When a robot's finger bends at the knuckle, a small rod makes its tip bend too. It runs between two 3 mm pins: seen from the knuckle axis with the finger straight (mm, x toward the back of the hand, z up the hand), one is fixed at (−3.60, 2.52) and the other sits in the tip at (2.41, −33.32). The two faces it moves between are 1.9 mm apart, a head of 5 mm diameter keeps it on the tip's pin, and it carries up to 100 N in pull or push. A year's robots take 800.

The pins are 36.35 mm apart, so that is the distance between the holes. The rod crosses from one side of the finger to the other, and this makes the tip curl the same way as the knuckle.

It is a flat strip with round ends, laser cut from 1.5 mm stainless 304. In the 1.9 mm gap that leaves 0.2 mm on each side, enough to move freely without rattling out of line. It is blackened, and where that wears off in the holes, stainless does not rust.

The strip is 5.4 mm wide, slightly more than the retaining head. Beside each hole, at 3.05 mm, 2 × 1.18 mm of metal remains. At 100 N the stress there is 100 / (2.35 × 1.5) = 28 MPa. In push it is short enough that buckling is far off, at about 2 kN. The holes have 0.05 mm of play on the pins. A laser alone does not hold that, so they are cut small and reamed to 3.05 mm. The two plays add up to 0.1 mm, and the rod pulls only 2.8 mm from the tip's joint, so the end of the 38 mm fingertip can wag by 0.1 / 2.8 × 38 = 1.4 mm when it is free. A grip presses it to one side and takes this up.

The part in CadQuery (millimetres):

```python
"""Finger link. Origin: the middle of the fixed pin's hole, on the face toward the finger; x runs to the tip's pin, and z across the finger."""

import math
import cadquery as cq


def polar(radius, angle):
    return radius * math.cos(math.radians(angle)), radius * math.sin(math.radians(angle))


PHALANX = 36
LINK_Y = (7.45, 8.95)
LINK_WIDTH = 5.4
LINK_PIN = 3
CRANK, ROCKER, TIP_REST = (4.4, 145), (3.6, 54), 6  # radius and angle of the link's two pins; the tip's bend on a straight finger

CRANK_AT = polar(*CRANK)
ROCKER_AT = polar(ROCKER[0], ROCKER[1] - TIP_REST)
LINK_LENGTH = math.dist(CRANK_AT, (ROCKER_AT[0], ROCKER_AT[1] - PHALANX))
length = LINK_LENGTH

link = (
    cq.Workplane("XY")
    .center(length / 2, 0)
    .slot2D(length + LINK_WIDTH, LINK_WIDTH)
    .pushPoints([(-length / 2, 0), (length / 2, 0)])
    .circle((LINK_PIN + 0.05) / 2)
    .extrude(LINK_Y[1] - LINK_Y[0])
)

result = link
```
